A rabbit or guinea pigs eat dry food from this part. It stands loose on a plastic shelf inside their cage.

- Place: a flat corner of the shelf, 200 x 200 mm, with a 4 mm raised edge along two sides and cage bars behind that.
- Height is free up to 250 mm.
- Holds at least 0.3 litres of dry food.
- A guinea pig must reach over the front, so that stays under 60 mm high; food should not be pushed out at the back.
- The animal puts its front paws on the rim, up to 50 N straight down at any point, and the bowl must not tip.
- Gnawed, wetted, and washed weekly in warm water; no crevice where food collects.
- Lifted out by hand, with no fastening.
- 20,000 a year.

Tipping decides the form. A load straight down can't tip a bowl if the rim lies inside the foot all round. So the outer wall leans inward by 4 degrees and stands on a wider foot bead, about 180 mm across. At the front the rim is about 76 mm from the centre and the foot 82.

In plan it has three bulging sides and round corners, so one corner can point to the back. The rim slopes at 14 degrees, from about 49 mm high at the front to 90 mm at the back corner. The well starts 7 mm above the shelf and holds roughly half a litre up to the front rim. A 14 mm radius leads from its wall towards the floor and meets that at a blunt angle of about 142 degrees, open enough for wiping.

It is injection moulded in PP, which stands urine and warm water. Well and outer wall are separate 2 mm skins joined at the rim and open below, so the wall stays even, and every face tapers for a straight pull.

CAD program (FreeCAD, mm):

```python
"""Bowl."""

import math

import FreeCAD as App
import Part
from FreeCAD import Vector

BOWL_FLANK, BOWL_FLANK_R, BOWL_CORNER_R = 82, 140, 45
BOWL_H, BOWL_SLOPE, BOWL_WALL = 68, 14, 2


def polar(radius, angle):
    a = math.radians(angle)
    return Vector(radius * math.cos(a), radius * math.sin(a), 0)


def bowl_outline(inset):
    """Three bulging flanks with round corners; one corner points to +y."""
    offset = BOWL_FLANK_R - BOWL_FLANK
    flank = BOWL_FLANK - inset
    half_chord = offset * math.sin(math.radians(60))
    reach = BOWL_FLANK_R - BOWL_CORNER_R
    corner = math.sqrt(reach**2 - half_chord**2) - offset / 2
    corner_r = BOWL_CORNER_R - inset
    spread = math.degrees(math.asin(half_chord / reach))  # half a corner's arc

    edges = []
    for angle in (90, 210, 330):
        start = polar(corner, angle) + polar(corner_r, angle - spread)
        end = polar(corner, angle) + polar(corner_r, angle + spread)
        following = polar(corner, angle + 120) + polar(corner_r, angle + 120 - spread)
        edges.append(Part.Arc(start, polar(corner + corner_r, angle), end).toShape())
        edges.append(Part.Arc(end, polar(flank, angle + 60), following).toShape())
    return Part.Wire(edges)


def tapered(inset, z, height, taper):
    """Outline at z, narrowing over the height; a negative height goes down."""
    narrowing = abs(height) * math.tan(math.radians(taper))
    start = bowl_outline(inset).translated(Vector(0, 0, z))
    end = bowl_outline(inset + narrowing).translated(Vector(0, 0, z + height))
    return Part.makeLoft([start, end], True, True)


def sloping_rim(height, slope):
    return App.Placement(Vector(0, 0, height), App.Rotation(Vector(1, 0, 0), slope))


def bowl_body(inset):
    """Skirt, sloping rim and well, so far inside the faces that show."""
    top, rim = BOWL_H + 30, sloping_rim(BOWL_H - inset, BOWL_SLOPE)

    well = tapered(18 - inset, top, -(top - 2 * BOWL_WALL + inset), 6)
    well = well.translated(Vector(0, -2, 0))
    floor = min(well.Faces, key=lambda f: f.CenterOfMass.z)
    well = well.makeFillet(14 + inset, floor.Edges)

    above_rim = Part.makeBox(400, 400, 100, Vector(-200, -200, 0))
    above_rim.Placement = rim
    foot = tapered(inset, 0, 7 - inset, 3)

    body = tapered(3 + inset, 0, top, 4).cut(above_rim).cut(well)
    normal = rim.Rotation.multVec(Vector(0, 0, 1))
    rim_edges = []
    for face in body.Faces:
        if isinstance(face.Surface, Part.Plane):
            if face.Surface.Axis.cross(normal).Length < 1e-5:
                rim_edges.extend(face.Edges)
    body = body.makeFillet(3.2 - inset, rim_edges)
    return body.fuse(foot).removeSplitter()


result = bowl_body(0).cut(bowl_body(BOWL_WALL)).removeSplitter()
Part.show(result)
```
